A squeegee hangs on this pin and tilts about it by 2.5° each way until its edge lies flat. Measure from the front face of the yoke that holds the pin.

The yoke has a 10 mm bore, 48 deep. Its front cheek reaches to 15 mm. A lug with a bronze bush, 10 bore and 16 long, fills the space to 31, and the rear cheek follows. An M4 set screw meets the pin from the side at 40 and keeps it from turning or creeping out. The bush turns on the pin.

The blade pushes up with 250 N at most. The pin goes in from the front by hand, must not go in too far, and has to come out again for service. Its front end stays in sight. No oil may drip on the blade below. One per machine, 60 a year.

The load is modest. With 250 N in the middle of a 31 mm span between cheek centres, the pin bends with 1.9 N m. At 10 mm diameter that is about 20 MPa. Ease of fitting and a clean running surface therefore decide the rest.

The pin is turned from stainless 303. It needs no plating that could wear in the bush, and it stays bright where it is seen. The shank is 9.96 in diameter, a running fit that slides in by hand.

It is 46 long, so the set screw at 40 still meets full metal and 2 mm stay free at the bottom of the bore. A head of 20 x 3 stops it at the front face and gives fingers or a tool something to pull. The tip has a 0.5 chamfer to find the bush and the second cheek.

CAD program (CadQuery, mm):

```python
"""Roll pin, drawn upright: z = 0 is the yoke's front face, and depths into the bore run toward -z."""

import cadquery as cq

ROLL_PIN = (10, 46)
ROLL_HEAD = (20, 3)
LEAD_IN = 0.5


def headed_pin(d, length, head):
    """A running pin, 0.04 under size, that hangs from its head."""
    r, (head_d, head_t) = d / 2 - 0.02, head
    return (
        cq.Workplane("XZ")
        .polyline([
            (0, -length),
            (r - LEAD_IN, -length),
            (r, LEAD_IN - length),
            (r, 0),
            (head_d / 2, 0),
            (head_d / 2, head_t - LEAD_IN),
            (head_d / 2 - LEAD_IN, head_t),
            (0, head_t),
        ])
        .close()
        .revolve(360, (0, 0, 0), (0, 1, 0))
    )


result = headed_pin(*ROLL_PIN, ROLL_HEAD)
```
